The axle on which a robot's thumb swings across the palm. Heights are along the axle, in mm.

- Turns in two sintered bronze bushes, 6 bore and 4 long, which occupy −7.5 to −3.5 and 9 to 13.
- The thumb's nylon base sits between them with a 6 mm bore. A 2 mm pin through base and axle at height 4 locks the two.
- A gear motor drives it from below. Its shaft is 4 across, with a flat 1.5 from the axis, and ends at 1.3. It gives up to 0.6 N m.
- The motor's own bearings must not carry the thumb's side load, and the motor has to slide in last.
- Swings 85 degrees. 1,000 needed a year.

To keep side load off the motor, the axle runs in both bushes and takes only torque from the shaft. So it is a hollow spindle, 20.5 mm long, that reaches from the outer end of one bush to the outer end of the other.

Its bore is a D-shaped socket, 4.04 mm across with the flat at 1.51 mm. The shaft slides in with a few hundredths of play, turns the spindle by its flat and can't push it sideways. The socket goes right through, because a through hole can be broached. About 1 mm of wall remains outside it.

The outside is 5.96 mm, a running fit in the bushes. The 2 mm cross hole lies at height 4, so the pin passes 1.7 mm above the end of the shaft. At 0.6 N m each end of the pin carries about 100 N, which is little for steel.

I turn it from 303 stainless, which cuts cleanly at this size and doesn't rust in the bronze.

The part in FreeCAD (millimetres):

```python
"""Thumb spindle."""

import FreeCAD as App
import Part
from FreeCAD import Vector

PLAY = 0.04

SWING_BUSH, SWING_LUGS, SWING_PIN_Z = (6, 8, 4), (-7.5, 9), 4  # the thumb's spindle turns in two bushes, in lugs of the palm below and above its hub
SWING_SOCKET = (4.04, 1.51)  # diameter and flat: the motor's shaft slides into the spindle, and gives it torque only
LINK_PIN = 2


def swing_socket(z0, z1):
    """The D-shaped socket from z0 to z1."""
    bore = Part.makeCylinder(SWING_SOCKET[0] / 2, z1 - z0, Vector(0, 0, z0))
    flat = Part.makeBox(3 - SWING_SOCKET[1], 6, z1 - z0, Vector(SWING_SOCKET[1], -3, z0))
    return bore.cut(flat)


low, high = SWING_LUGS[0], SWING_LUGS[1] + SWING_BUSH[2]

spindle = Part.makeCylinder((SWING_BUSH[0] - PLAY) / 2, high - low, Vector(0, 0, low))
rims = [e for e in spindle.Edges if isinstance(e.Curve, Part.Circle)]
spindle = spindle.makeChamfer(0.3, rims)

spindle = spindle.cut(swing_socket(low, high))
spindle = spindle.cut(Part.makeCylinder(LINK_PIN / 2, 6, Vector(0, -3, SWING_PIN_Z), Vector(0, 1, 0)))

result = spindle
Part.show(result)
```
